This is the rigid front of a 20 A mains plug. It guides the outlet's nose and holds three blades. Depths run back from the centre of its front rim.

- Opening for the outlet: 29 x 21 mm within 0.5 mm, with its floor at 20 mm.
- Blades, 2 mm thick: two at 6.5 mm either side of centre and 4 mm below it, one (earth) 4 mm above. They pass the floor 5 mm wide, earth 6 mm. From 21 to 23.5 mm their roots are 6 mm wide, earth 7 mm, and must be gripped on the edges only.
- The blades' terminals stop against the part at 24 mm.
- From 21.5 mm back, a hard moulding 24 x 17.5 mm outside is cast round the part and must lock to it, inside a soft grip 30.6 x 22.6 mm.
- Outside limit: 37 x 28 mm.

A 133 N cable pull arrives through the hard moulding. Air reaches 50 °C. Flame-retardant, blue, 50,000 a year.

The blades must stay square under load, so I use PBT with 30% glass, V0, injection moulded. The mouth has 0.5° draft: 29.4 x 21.4 mm at the rim, 29.05 x 21.05 mm at the floor, both inside the tolerance. An outside of 33 x 25 mm leaves walls of 1.6 to 2.0 mm.

Behind the floor a spigot, 21.5 x 15 mm, runs back to 24 mm. It gives the blades 4 mm of depth and the terminals a flat stop. The slots are 5.92 mm wide, earth 6.92 mm, so the roots press by 0.08 mm. They are 2.04 mm high, so the blades' faces slide freely.

The hard moulding locks into a groove 1.2 mm wide and deep across each long face of the spigot. The pull gives 133 / (2 x 1.2 x 21.5) = 2.6 MPa there. Two slides in the mould form these grooves.

CAD program (CadQuery, mm):

```python
"""Shroud."""

import cadquery as cq

HARD_DRAFT = 0.5
PLAY, PRESS, CORNER_R = 0.2, 0.08, 0.5
POLE_PITCH, EARTH_OFFSET = 13, 8
BLADE_T, BLADE_W, EARTH_W = 2, 5, 6
ROOT_STEP = 0.5
SLIP = 0.04
SHROUD_W, SHROUD_H, SHROUD_R, SHROUD_L, RIM_R = 33, 25, 4, 21.5, 0.7
MOUTH_W, MOUTH_H, MOUTH_R, MOUTH_DEPTH = 29.4, 21.4, 2.8, 20
SPIGOT_W, SPIGOT_H, SPIGOT_R, SPIGOT_END, KEY_GROOVE = 21.5, 15, 1, 24, 1.2
LEFT = (-POLE_PITCH / 2, -EARTH_OFFSET / 2)
RIGHT = (POLE_PITCH / 2, -EARTH_OFFSET / 2)
EARTH = (0, EARTH_OFFSET / 2)
POLES = [LEFT, RIGHT, EARTH]
WIDTHS = [BLADE_W, BLADE_W, EARTH_W]


def across(y):
    """The plane square to the plug's axis, about its middle; its normal points to the mating face."""
    return cq.Workplane("XZ", origin=(0, y, 0))


def rounded_rect(width, height, radius):
    return cq.Sketch().rect(width, height).vertices().fillet(radius)


def shroud_form():
    form = (
        across(SHROUD_L)
        .placeSketch(rounded_rect(SHROUD_W, SHROUD_H, SHROUD_R))
        .extrude(SHROUD_L, taper=HARD_DRAFT)
        .faces("<Y")
        .edges()
        .fillet(RIM_R)
    )
    spigot = (
        across(SPIGOT_END)
        .placeSketch(rounded_rect(SPIGOT_W, SPIGOT_H, SPIGOT_R))
        .extrude(SPIGOT_END - SHROUD_L)
    )
    grooves = (  # the hard moulding locks into these
        across(SHROUD_L + KEY_GROOVE / 2)
        .pushPoints([(0, s * SPIGOT_H / 2) for s in (1, -1)])
        .box(SHROUD_W, 2 * KEY_GROOVE, KEY_GROOVE)
    )
    return form.union(spigot).cut(grooves)


mouth = (
    cq.Workplane("ZX")
    .placeSketch(rounded_rect(MOUTH_H, MOUTH_W, MOUTH_R))
    .extrude(MOUTH_DEPTH, taper=HARD_DRAFT)
)
shroud = (
    shroud_form()
    .cut(mouth)
    .edges()
    .filter(lambda e: abs(e.Center().y - MOUTH_DEPTH) < PLAY)
    .fillet(CORNER_R)
)
for pole, width in zip(POLES, WIDTHS):
    slot = (
        across(SPIGOT_END)
        .center(*pole)
        .rect(width + 2 * ROOT_STEP - PRESS, BLADE_T + SLIP)
        .extrude(SPIGOT_END)  # runs out into the open mouth
    )
    shroud = shroud.cut(slot)

result = shroud
```
